- Carries a drone's arm tube at its hinge. The arm is level in flight and folds 101 degrees down.
- Datum: the hinge pin's axis; x outward, z up, arm level.
- Pin: 4 mm, through two cheeks 18 mm apart and 30 mm over all. Their outer face, at x = 3.5, is the stop for both ends of the swing.
- On the pin, one 10 mm washer flange each side: 0.5 mm nylon, and polyurethane squeezed to 1.1 mm. Their 5.5 mm shanks are 1.2 mm long and should stay with this part.
- Tube: 25 mm outside, axis at z = 20.5, starting at x = 7. A 3 mm cross screw passes it upright at x = 28.
- A latch holds the arm at x = -14.5, between z = 26 and 29, with up to 120 N.
- The top plate is at z = 34 to 36, with a notch 12 mm wide in to x = -6.5.
- The cheeks stand on a circuit board and the lower plate, which together fill z = -6 to -10. The top and lower plates' edges are at x = 3.5 and the board's at x = 2.5, and the folded arm must clear them.
- Two 3 mm leads and one of 1.6 mm pass into the tube, in a rubber sleeve of 11 mm.
- Thrust moment: 20 N m, upward. 8,000 a year.

Seen from the side, the head, tongue, hook and horn form one outline. It is extruded in 6061 and sawn to width; the barrel is then turned and the flanks milled.

The barrel is 28 mm round, bored 25.1 mm for a bonded tube, and ends at x = 40. Its inner end lies flat on the cheeks at x = 3.5, so 20 N m of thrust goes into the stop and not into the latch.

Between the cheeks the head is 16.4 mm wide: 18 less washers of 0.5 and 1.1. Counterbores of 5.3 mm grip the washers' shanks.

A tongue 10 mm wide and 5.5 thick reaches back to the latch. Its hook has a face crowned to 9 mm radius, so it bears in the middle. A horn up to z = 37 ribs the tongue to the barrel and stands in the plate's notch.

Below the barrel is a chin, 28 mm wide. Its sloping face comes flat against the cheeks at 101 degrees. An 11 mm hole at z = 14 lets the leads in above the pin.

CAD program (build123d, mm):

```python
"""Root sleeve."""

import math
from build123d import *

LEAD_IN = 0.4
GAP = 40
FOLD = 101
PIN_UP, FACE = 6, 3.5  # FACE: the stop face, flush with the rim
BRACKET_W, BRACKET_GAP = 30, 18
WASHER_T = 0.5
FRICTION_GAP = 1.1
WASHER_SEAT_D = 5.3
WASHER_SEAT = 1.5
PIN_HOLE = 4
AXIS = 20.5  # the tube's axis
SLEEVE_D, SLEEVE_END, SLEEVE_BORE, ROOT_X, ROOT_BLEND = 28, 40, 25.1, 6, 3.2  # the barrel's round end is the face that stops on the bracket
HEAD_X, HEAD_SHOULDER, HEAD_NECK, HEAD_BLEND = -5.5, 23, 29, 6.5
HEAD_SIDES = (WASHER_T - BRACKET_GAP / 2, BRACKET_GAP / 2 - FRICTION_GAP)
HORN_TOP, HORN_X, HORN_FOOT = 37, -3.5, -8  # the horn ribs the tongue to the barrel
TONGUE_X, TONGUE_Z, TONGUE_T, TONGUE_W, HOOK_X, HOOK_TOP = -18, 20, 5.5, 10, -14.5, 29
TONGUE_TOP = TONGUE_Z + TONGUE_T
HOOK_R, HOOK_STOCK, HOOK_LOW = 9, 0.3, TONGUE_TOP + 0.1  # the hook's face is crowned
CHIN_END, CHIN_W = 5.2, SLEEVE_D  # folded, the chin lies on the bracket alone, and falls back before the plates' edges
CHIN = [(x, (FACE - x * math.cos(math.radians(FOLD))) / math.sin(math.radians(FOLD)), 0) for x in (FACE, CHIN_END)]
BLANK_LOW, BLANK_TOP = (AXIS + side * (SLEEVE_D + 1) / 2 for side in (-1, 1))  # the barrel before it is turned
SLEEVE = [(HEAD_X, -FACE, FACE), (FACE, -FACE, FACE), *CHIN, (ROOT_X, BLANK_LOW, 0), (SLEEVE_END, BLANK_LOW, 0), (SLEEVE_END, BLANK_TOP, 0), (ROOT_X, BLANK_TOP, 0),
          (ROOT_X, HORN_TOP, 2), (HORN_X, HORN_TOP, 2), (HORN_FOOT, TONGUE_TOP, 1), (HOOK_X + HOOK_STOCK, TONGUE_TOP, 0.4), (HOOK_X + HOOK_STOCK, HOOK_TOP, 0.4),
          (TONGUE_X, HOOK_TOP, 2), (TONGUE_X, TONGUE_Z, 4), (HEAD_X, TONGUE_Z, 0)]
CABLE_HOLE = 11
CABLE_Z = 14
ARM_TUBE_X = 7
CROSS_X = 28
CROSS_HOLE = 3.1


def outline(corners):
    """A face through (u, v, radius) corners."""
    turn = sum(a[0] * b[1] - b[0] * a[1] for a, b in zip(corners, corners[1:] + corners[:1]))
    with BuildSketch() as face:
        Polygon(*[c[:2] for c in (corners if turn > 0 else corners[::-1])], align=None)
        for u, v, radius in corners:
            if radius:
                fillet(face.vertices().sort_by_distance((u, v, 0))[0], radius)
    return face.sketch


LOW, HIGH = (Align.CENTER, Align.CENTER, Align.MIN), (Align.CENTER, Align.CENTER, Align.MAX)
TO_X = Rot(0, 90, 0)
TO_Y = Rot(-90, 0, 0)
TO_MINUS_Y = Rot(90, 0, 0)


def hook_crown():
    """What is milled off the hook's face."""
    with BuildSketch(Plane.XY.offset(HOOK_LOW)) as waste:
        with Locations((HOOK_X + 1, 0)):
            Rectangle(HOOK_R - 1, TONGUE_W + 1, align=(Align.MAX, Align.CENTER))
        with Locations((HOOK_X - HOOK_R, 0)):
            Circle(HOOK_R, mode=Mode.SUBTRACT)
    return waste.sketch


def head_section():
    """The pivot's lug, which tapers to the horn, seen along the arm."""
    near, far = ([(y, -FACE - 1, 0), (y, HEAD_SHOULDER, 2), (side * TONGUE_W / 2, HEAD_NECK, HEAD_BLEND), (side * TONGUE_W / 2, HORN_TOP + 1, 0)] for y, side in zip(HEAD_SIDES, (-1, 1)))
    return outline(far + near[::-1])


def root_section():
    """The barrel's round with the chin under it and the horn on top, seen along the arm."""
    with BuildSketch() as section:
        with Locations((0, AXIS)):
            Circle(SLEEVE_D / 2)
            Rectangle(CHIN_W, AXIS + PIN_UP, align=(Align.CENTER, Align.MAX))
        Rectangle(TONGUE_W, HORN_TOP + 1, align=(Align.CENTER, Align.MIN))
        fillet(vertices().filter_by_position(Axis.Y, AXIS + 1, HORN_TOP), ROOT_BLEND)
    return section.sketch


with BuildPart() as sleeve:
    with Locations(Pos(ROOT_X, 0, AXIS) * TO_X):
        Cylinder(SLEEVE_D / 2, SLEEVE_END - ROOT_X, align=LOW)  # the turned barrel
    extrude(Plane.YZ.offset(FACE) * root_section(), ROOT_X - FACE)
    extrude(Plane.YZ.offset(HEAD_X) * head_section(), FACE - HEAD_X)
    with Locations((HEAD_X, 0, AXIS)):
        Box(HEAD_X - TONGUE_X, TONGUE_W, GAP, align=(Align.MAX, Align.CENTER, Align.CENTER))
    extrude(Plane.XZ * outline(SLEEVE), BRACKET_W / 2, both=True, mode=Mode.INTERSECT)
    with Locations(Pos(ARM_TUBE_X, 0, AXIS) * TO_X):
        Cylinder(SLEEVE_BORE / 2, SLEEVE_END, align=LOW, mode=Mode.SUBTRACT)  # for 25 tube
    chamfer(sleeve.faces().sort_by(Axis.X)[-1].edges(), LEAD_IN)
    with Locations(Pos(HEAD_X, 0, CABLE_Z) * Rot(0, 90, 0)):
        Cylinder(CABLE_HOLE / 2, ARM_TUBE_X - HEAD_X, align=LOW, mode=Mode.SUBTRACT)
    extrude(hook_crown(), HOOK_TOP - TONGUE_Z, mode=Mode.SUBTRACT)
    with Locations(Pos(0, HEAD_SIDES[0]) * TO_MINUS_Y, Pos(0, HEAD_SIDES[1]) * TO_Y):
        CounterBoreHole(PIN_HOLE / 2, WASHER_SEAT_D / 2, WASHER_SEAT, BRACKET_GAP / 2)
        with Locations((0, 0, -WASHER_SEAT)):
            Cone(0, WASHER_SEAT_D / 2, 0.3 * WASHER_SEAT_D, align=HIGH, mode=Mode.SUBTRACT)  # the drill's point
    with Locations((CROSS_X, 0, AXIS)):
        Cylinder(CROSS_HOLE / 2, BRACKET_W, mode=Mode.SUBTRACT)

result = sleeve.part
```
